- Closes the underside and front of a tracked robot's narrow body. It comes off for access to the motor plugs.
- Datum: midway between the axles, at axle height; x runs to the rear, z up.
- It lies on the edges of two upright plates whose outer faces are 82 mm apart. Their lower edge is at z = -71, and their ends are rounded to R71 about the axles at x = -239 and 239.
- M5 threads in the lower edge's plane: x = -196, -18 and 196, on the centreline.
- At the front, a block's underside lies at z = 75, with an M5 thread at x = -322.5.
- At the rear it meets a door at x = 298, whose lower edge is at z = -45.
- Fixed rails lie on the plates' outer faces from x = -168 to 168, and reach down to z = -83. Moving tracks start 43 mm from the centreline. The floor is at z = -102.5.
- Load: 200 N from a stone between the plates, which are 72.5 mm apart inside.
- Two a year.

One strip can close bottom and front together, so I laser-cut it from 1.52 mm 5052-H32, which bends well, and fold it four times at 2 mm inside radius. It is 80 mm wide, which leaves 1 mm to the rails and 3 mm to the track on each side.

The plates' rounded ends would need a rolled sheet. A 45 degree facet follows them closely enough: it passes 0.3 mm outside the R71. At the front the strip rises and turns outward in an 18 mm lip under the block, where its screw is easy to reach. At the rear it ends on a facet, 1 mm short of the door.

The stone gives 200 x 72.5 / 4 = 3.6 N m, about 118 MPa if it spreads over 80 mm of the strip's length. The robot's whole weight on one stone would dent it. I accept that, since four screws release it, and their heads still clear the floor by 27 mm.

CAD program (FreeCAD, mm):

```python
"""Belly pan."""

import math
import FreeCAD as App
import Part
from FreeCAD import Vector

SHEET = 3.04
THIN = 1.52
BEND_R = {THIN: 2, SHEET: 4}  # inside radius of the bent pieces
CLEAR = {2.5: 2.9, 3: 3.4, 4: 4.5, 5: 5.5}  # ISO 273 medium
AXLE_X = 239
HULL_R = 71
FRAME_TOP = 89
POST = 12
PAN_CORNER, PAN_WIDTH, PAN_LIP, PAN_END = 42, 80, 18, 297
PAN_X, PAN_Y = AXLE_X + HULL_R + THIN, -HULL_R - THIN  # it lies on the frames' edges
PAN_SCREW_X = -PAN_X - 11
PAN_POSTS = [(x, POST / 2 - HULL_R) for x in (-196, -18, 196)]
NOSE_T = 14


def outline(points):
    """A face through points; a point in a list of its own is the middle of an arc."""
    edges, ring = [], [*points, points[0]]
    for k, point in enumerate(points):
        if isinstance(point, list):
            edges.append(Part.Arc(ring[k - 1], point[0], ring[k + 1]).toShape())
        elif not isinstance(ring[k + 1], list):
            edges.append(Part.LineSegment(point, ring[k + 1]).toShape())
    return Part.Face(Part.Wire(edges))


def strip(points, t, width):
    """A bent strip: its underside runs through points (x, z), and the metal lies to the left of that line."""
    points = [Vector(x, width / 2, z) for x, z in points]
    ways = [(b - a).normalize() for a, b in zip(points, points[1:])]
    lefts, sides = [Vector(-w.z, 0, w.x) for w in ways], []
    for up in (0, t):
        side = [points[0] + lefts[0] * up]
        for point, a, b, m, n in zip(points[1:], ways, ways[1:], lefts, lefts[1:]):
            turn = math.copysign(1, -a.cross(b).y)
            under = BEND_R[t] + t * (turn > 0)
            centre = point - a * (under * math.tan(a.getAngle(b) / 2)) + m * (turn * under)
            start, middle, end = [centre + way * (up - turn * under) for way in (m, (m + n).normalize(), n)]
            side += [start, [middle], end]
        side.append(points[-1] + lefts[-1] * up)
        sides.append(side)
    return outline(sides[0] + sides[1][::-1]).extrude(Vector(0, -width, 0))


def drilled(shape, places, d):
    """The shape with holes right through it along z."""
    box = shape.BoundBox
    return shape.cut([Part.makeCylinder(d / 2, box.ZLength + 2, Vector(x, y, box.ZMin - 1)) for x, y in places])


PAN_HEAD = FRAME_TOP - NOSE_T - THIN
PAN_LINE = [(-PAN_X - PAN_LIP, PAN_HEAD), (-PAN_X, PAN_HEAD), (-PAN_X, PAN_Y + PAN_CORNER), (PAN_CORNER - PAN_X, PAN_Y),
            (PAN_X - PAN_CORNER, PAN_Y), (PAN_END, PAN_Y + PAN_CORNER + PAN_END - PAN_X)]

p = strip(PAN_LINE, THIN, PAN_WIDTH)
p = drilled(p, [(x, 0) for x, _ in PAN_POSTS] + [(PAN_SCREW_X, 0)], CLEAR[5])

result = p
Part.show(result)
```
